A cooling fan sits on a robot's deck and draws air up through a 76 mm hole. Its dust filter, 80 × 80 × 6 mm, lies under the deck and must slide out by hand through a side door, without tools once the door's four M4 screws are out. This part guides and carries the filter.

Measured from the fan's axis and the deck's underside:

- the door's inner face is 40.5 mm to one side, and the filter leaves that way;
- two M4 threads in the deck lie 48 mm from the axis, at right angles to that direction;
- the fan's four M4 × 35 screws come down through the deck above the filter's corners, and their tips end flush with its underside;
- a battery bracket lies 10 mm below the deck, under part of the filter;
- the air comes from below and should meet as little obstruction as possible.

The load is the filter's 14 g and a careless hand. The air is dusty, up to 50 °C. Twenty are needed a year.

Height is the tight dimension: 10 mm under the deck, of which the filter takes 6 mm. I allow 0.3 mm of play and a 2 mm lip, 8.3 mm in all, which leaves 1.7 mm above the battery bracket.

The holder is a three-sided drawer rail, open toward the door. Its side walls are 2 mm thick and 80.6 mm apart, so the filter slides freely. Lips 4 mm wide support it along both sides and at the closed end; the rest of the floor is open for air. The deck itself forms the roof. The fan's screws can be 0.5 mm too long, which is 0.2 mm more than the filter's play, and a tip that stands out would jam it. I therefore ask the fan's designer for an M4 washer, 0.8 mm thick, under each of these screws' heads. Even the longest screw then ends 0.3 mm inside the deck, and the shortest still holds in 3.7 mm of the deck's 5 mm. The fan still lacks these washers, and until they are fitted a long screw can jam the filter.

Two ears, 3 mm thick, reach out to the threads at 48 mm, and each takes an M4 screw from below.

Milling would turn most of a block into chips, and 20 a year do not pay for a moulding tool. Sintered PA12 needs neither and is tough enough for a filter pushed in askew. It stays unpainted, as nobody sees it.

CAD program (CadQuery, mm):

```python
"""Filter holder. A drawer's rails under the deck, open toward the door."""

import cadquery as cq

FAN_W = 80
FILTER_T = 6
HOLDER_WALL, HOLDER_LIP, HOLDER_EAR, FILTER_PLAY = 2, 4, 11, 0.3
EAR_T = 3
CLEAR = {3: 3.4, 4: 4.5, 5: 5.5, 6: 6.6, 8: 9}
SIDES = (1, -1)

HOLDER_HOLES = [(0, side * (FAN_W + HOLDER_EAR + 2 * HOLDER_WALL + 1) / 2) for side in SIDES]

room = FAN_W + 2 * FILTER_PLAY
holder = (
    cq.Workplane("XY")
    .moveTo((FILTER_PLAY + HOLDER_WALL) / 2, 0)
    .rect(FAN_W + FILTER_PLAY + HOLDER_WALL, room + 2 * HOLDER_WALL)
    .extrude(-(FILTER_T + FILTER_PLAY + HOLDER_WALL))
    .moveTo(0, 0)
    .rect(FAN_W / 2, room + 2 * (HOLDER_WALL + HOLDER_EAR))
    .extrude(-EAR_T)
    .moveTo(0, 0)
    .rect(room, room)
    .cutBlind(-(FILTER_T + FILTER_PLAY))
    .moveTo(-HOLDER_LIP, 0)
    .rect(room, room - 2 * HOLDER_LIP)
    .cutBlind(-2 * FILTER_T)
    .pushPoints(HOLDER_HOLES)
    .hole(CLEAR[4], EAR_T)
)

result = holder
```
